- Joins a laser cutting head to its height slide, houses the gap sensor's board and carries the post for the supply sleeve.
- Datum: the slide carrier's front face is x 0, its mid-plane y 0; z is up.
- Carrier: M4 threads at y ±12, z −60 and −16.
- Head: 54 mm wide, its back at x 51; four M4 screws at y ±20, z −98 and 12.
- Post: foot 54 x 20 mm on a face at z 82, x 31 to 51, with M6 screws at x 38, y ±20.
- Board: 34 x 76 mm, centred at z −42, on two M3 standoffs 10 mm high and 66 mm apart.
- An M12 x 1 socket enters from above at x 21; a 3 mm lead leaves below at x 26.
- A 54 x 114 mm felt lies on the back, z −95 to 19.
- Sleeve load on the post: 43 N m.
- Dust. 60 a year.

The space between slide and head is 51 mm deep, far more than strength needs, so the board goes inside it. I mill a pocket of 40 x 93 mm, 40 mm deep, into a block of 6061 from the head's side. The head itself then closes the pocket against dust, and no lid is needed. The pocket also takes 0.4 kg off the moving mass.

An 11 mm floor remains for the carrier's screws, whose heads lie in the pocket, and for the standoffs' M3 threads. Side walls are 7 mm. Above and below the pocket 20 mm stays solid, for the head's M4 threads, the socket's thread and an 8.5 mm hole with room for a bush round the lead.

For the post, a tongue 54 mm wide and 20 mm thick rises to z 82. At its root 43 N m gives 43,000 / 3,600 = 12 MPa. The back is one plane, so the felt lies flat. The part is anodised.

The model, in build123d:

```python
"""Head bracket. The carrier's front face, x 0 in the brief, lies at x 176 here; y and z are the same."""

from typing import NamedTuple
from build123d import *

ADD, CUT = Mode.ADD, Mode.SUBTRACT
X, Y, Z = Vector(1, 0, 0), Vector(0, 1, 0), Vector(0, 0, 1)
HERE = Location()
PITCH = {3: 0.5, 4: 0.7, 5: 0.8, 6: 1, 8: 1.25, 10: 1.5, 12: 1.75, 16: 2, 20: 2.5}
CLEARANCE = {3: 3.4, 4: 4.5, 5: 5.5, 6: 6.6, 8: 9, 10: 11, 12: 13.5, 16: 17.5, 20: 22}
HEAD = {3: 5.5, 4: 7, 5: 8.5, 6: 10, 8: 13, 10: 16, 12: 18, 16: 24, 20: 30}


def facing(point, way):
    """A place whose z axis points along `way`."""
    return Location(Plane(point, Y if abs(way.X) > 0.5 else X, way))


def spots(frame, way, points):
    return [frame * facing(point, way) for point in points]


class Bolts(NamedTuple):
    """Socket screws. Their places lie in the joint face, z toward the heads; grip: what lies under a head, besides a lock washer of the thickness `washer`."""
    m: int
    length: int
    grip: float
    places: list
    washer: float = 0

    @property
    def depth(self):
        return self.length - self.grip + max(1, round(1.6 * PITCH[self.m], 1))

    def first(self, count):
        return self._replace(places=self.places[:count])

    def last(self, count):
        return self._replace(places=self.places[-count:])


CLEAR_H = 2350
SHOULDER_OUT = 150
SHOULDER_UP = 525
UPPER_ARM_L = 790
ELBOW_UP = 250
FOREARM_L = 835
SWIVEL, LEAN, ELBOW_ANGLE, BEND = 1.2, 31.5, 109.5, 39
BASE = Location(Plane((0, 0, CLEAR_H), Y, -Z))
TURRET = BASE * Rot(0, 0, -SWIVEL)
SHOULDER = TURRET * Pos(SHOULDER_OUT, 0, SHOULDER_UP) * Rot(0, -LEAN, 0)
ELBOW = SHOULDER * Pos(0, 0, UPPER_ARM_L) * Rot(0, -ELBOW_ANGLE, 0)
FOREARM = ELBOW * Pos(0, 0, ELBOW_UP)
WRIST = FOREARM * Pos(FOREARM_L, 0, 0) * Rot(0, -BEND, 0)
BOX_FACE = 177
PANEL_Z = 105
PANEL = BASE * facing((BOX_FACE, 0, PANEL_Z), X)  # a plate on the robot's base: its board's two standoffs come first in STANDOFFS, and are not used here
STANDOFF_H = 10
BATTERY_BOARD_AT, BATTERY_BOARD_HOLES = PANEL * Pos(0, -44, -STANDOFF_H) * Rot(180, 0, 0), [(-30, 0), (30, 0)]
SADDLE_X = (132, 176)
BEAM_X, HEAD_W, HEAD_Z, BRACKET_Z, TONGUE = 254, 54, (-123, 25), -108, (207, 82)
HEAD_BACK, PREAMP_ROOM = BEAM_X - HEAD_W / 2, (187, 20, -88, 5)
LEAD_PORT = 202
LEAD_HOLE = 8.5
SENSOR_SOCKET = facing((197, 0, HEAD_Z[1]), Z)
BEAM = WRIST * Pos(BEAM_X, 0, 0)
PREAMP_HOLES = [(0, -33), (0, 33)]
PREAMP_AT = WRIST * facing((PREAMP_ROOM[0] + STANDOFF_H, 0, -42), X)
POST_X = (TONGUE[0] - BEAM_X, -HEAD_W / 2)
POST_FOOT = 10
HEAD_BRACKET_SCREWS = Bolts(4, 20, PREAMP_ROOM[0] - SADDLE_X[1], spots(WRIST, X, [(SADDLE_X[1], y, z) for y in (-12, 12) for z in (-60, -16)]))
HEAD_SCREWS = Bolts(4, 55, 46, spots(WRIST, X, [(HEAD_BACK, y, z) for y in (-20, 20) for z in (-98, 12)]))
POST_SCREWS = Bolts(6, 20, POST_FOOT, spots(BEAM, Z, [(POST_X[0] + 7, y, TONGUE[1]) for y in (-20, 20)]))
STANDOFFS = Bolts(3, 6, 0, [board * Pos(x, y, -STANDOFF_H) for board, holes in ((BATTERY_BOARD_AT, BATTERY_BOARD_HOLES), (PREAMP_AT, PREAMP_HOLES)) for x, y in holes])


def tap_drill(m):
    return {8: 6.8, 12: 10.2}.get(m, round(m - PITCH[m], 1))


def counterbore(m):
    return HEAD[m] + (0.8 if m < 6 else 1.4)


def rod(d, z0, z1, at=HERE, mode=ADD):
    """A cylinder along the z axis of one place or several."""
    with Locations(*[place * Pos(0, 0, (z0 + z1) / 2) for place in (at if isinstance(at, list) else [at])]):
        Cylinder(d / 2, abs(z1 - z0), mode=mode)


def block(x0, x1, y0, y1, z0, z1, mode=ADD):
    with Locations(((x0 + x1) / 2, (y0 + y1) / 2, (z0 + z1) / 2)):
        Box(abs(x1 - x0), abs(y1 - y0), abs(z1 - z0), mode=mode)


def outline(points, radius=0):
    """A polygon, with rounded corners if a radius is given."""
    with BuildSketch(mode=Mode.PRIVATE) as sketch:
        add(Face(Wire.make_polygon(points if Face(Wire.make_polygon(points)).normal_at().Z > 0 else points[::-1])))
        if radius:
            fillet(sketch.vertices(), radius)
    return sketch.sketch.face()


def oblong(x0, y0, x1, y1, radius=0):
    return outline([(x0, y0), (x1, y0), (x1, y1), (x0, y1)], radius)


def local(places, frame):
    return [frame.inverse() * place for place in places]


def tapped(bolts, frame, through=0):
    """The tapped holes for these screws in the piece that stands at `frame`: blind, with the drill's hole below the thread, or through a wall."""
    places = local(bolts.places, frame)
    rod(bolts.m, -(through or bolts.depth), 0, places, CUT)
    if not through:
        rod(tap_drill(bolts.m), -bolts.depth - 3 * PITCH[bolts.m], 0, places, CUT)


def cleared(bolts, frame, sunk=0):
    """Their clearance holes, with counterbores if the heads are sunk."""
    places = local(bolts.places, frame)
    rod(CLEARANCE[bolts.m], 0, bolts.grip, places, CUT)
    if sunk:
        rod(counterbore(bolts.m), bolts.grip, bolts.grip + sunk, places, CUT)


floor, half, z0, z1 = PREAMP_ROOM
with BuildPart() as part:
    block(SADDLE_X[1], HEAD_BACK, -HEAD_W / 2, HEAD_W / 2, BRACKET_Z, HEAD_Z[1])
    block(TONGUE[0], HEAD_BACK, -HEAD_W / 2, HEAD_W / 2, HEAD_Z[1], TONGUE[1])
    extrude(Plane.YZ.offset(floor) * oblong(-half, z0, half, z1, 6.5), HEAD_BACK - floor, mode=CUT)
    rod(LEAD_HOLE, BRACKET_Z, z0, Pos(LEAD_PORT, 0), CUT)
    rod(12, z1 - HEAD_Z[1], 0, SENSOR_SOCKET, CUT)
    cleared(HEAD_BRACKET_SCREWS, WRIST)
    tapped(HEAD_SCREWS, WRIST)
    tapped(POST_SCREWS, WRIST)
    tapped(STANDOFFS.last(2), WRIST, through=floor - SADDLE_X[1])

result = part.part
```
